- Centres a pod's door as it slides into its frame. Eight sit round the door's rim, two near each corner: 240,000 a year.
- Datum: the rim's outer face, at the guide's middle, 7.5 mm behind the door's front.
- Rim: PC, 2.7 mm thick, with a through slot 6.5 mm long in the direction of travel and 2.8 mm wide. It may be dished round the slot; the space behind is free.
- The PC frame stands 1.05 mm off the rim here when the door is central. About 0.25 mm should remain.
- The door comes in up to a millimetre aside or low, and its weight, up to 20 N, may rest on two guides.
- It must slide both ways without catching, dry and without dust, and be fitted by hand without tools.

PC sliding on PC wears, so the guide is acetal, which runs dry against it. Its pad stands 0.8 mm off the rim and leaves 0.25 mm to the frame.

The pad is 11 mm long in the direction of travel and 4.6 mm wide. From a 4 mm flat it slopes down both ways, at about 14°, until its ends dip just under the rim's surface. Neither entry nor exit meets an edge. The ends are 0.9 mm thick, so the guide seats only in a dished rim: the dish is 11.2 mm long and 4.8 mm wide, and slopes from the surface, 1.6 mm either side of the middle, to 1 mm deep at its ends. On the flat, 10 N spreads over 18 mm², or 0.5 MPa.

Two legs, 0.8 mm thick and 6.4 mm apart outside, go through the slot and snap behind the rim with 0.4 mm barbs. The rim is thin, so the legs are short: bending in by 0.37 mm strains them by about 6%. Acetal should take that once, but not often, so a guide that has been pulled out is replaced. The mould parts along the guide's length, and the barbs need no slide.

CAD program (OpenSCAD, mm):

```openscad
// Door guide.

$fn = 96;

DOOR_WALL = 2.8;
GUIDE_PAD = [11, 4.6, 0.8];
GUIDE_FLAT = 4;
GUIDE_LEGS = 6.4;
GUIDE_LEG_W = 2.6;
GUIDE_LEG_T = 0.8;
GUIDE_BARB = 0.4;

// Points of a right half, closed by the left one.
function mirrored(half) =
    concat(half, [for (i = [len(half) - 1 : -1 : 0]) [-half[i][0], half[i][1]]]);

// A polygon in x and z, extruded along y to both sides.
module prism(points, width) {
    rotate([90, 0, 0])
        linear_extrude(width, center = true)
            polygon(points);
}

module slot(long, wide) {
    hull()
        for (side = [-1, 1])
            translate([side * (long - wide) / 2, 0])
                circle(d = wide);
}

// A guide's pad: a strip whose ends dip into the rim, as ramps.
module guide_arch() {
    long = GUIDE_PAD[0];
    wide = GUIDE_PAD[1];
    high = GUIDE_PAD[2];
    intersection() {
        prism(mirrored([[GUIDE_FLAT / 2, high], [long, -1.4], [long, -2.3], [GUIDE_FLAT / 2 - 0.4, 0]]), 2 * wide);
        linear_extrude(4, center = true)
            slot(long, wide);
    }
}

// A leg with a barb that snaps into the rim.
module guide_leg() {
    x = GUIDE_LEGS / 2;
    inner = GUIDE_LEGS / 2 - GUIDE_LEG_T;
    catch = -DOOR_WALL - 0.1;
    prism([
        [inner, 0],
        [x, 0],
        [x, catch],
        [x + GUIDE_BARB, catch],
        [x + GUIDE_BARB, catch - 0.3],
        [x - 0.2, catch - 1.5],
        [inner, catch - 1.5]
    ], GUIDE_LEG_W);
}

// A pad with ramped ends that centres the door in the frame, on two legs that snap into the rim.
module door_guide() {
    union() {
        guide_arch();
        guide_leg();
        mirror([1, 0, 0]) guide_leg();
    }
}

door_guide();
```
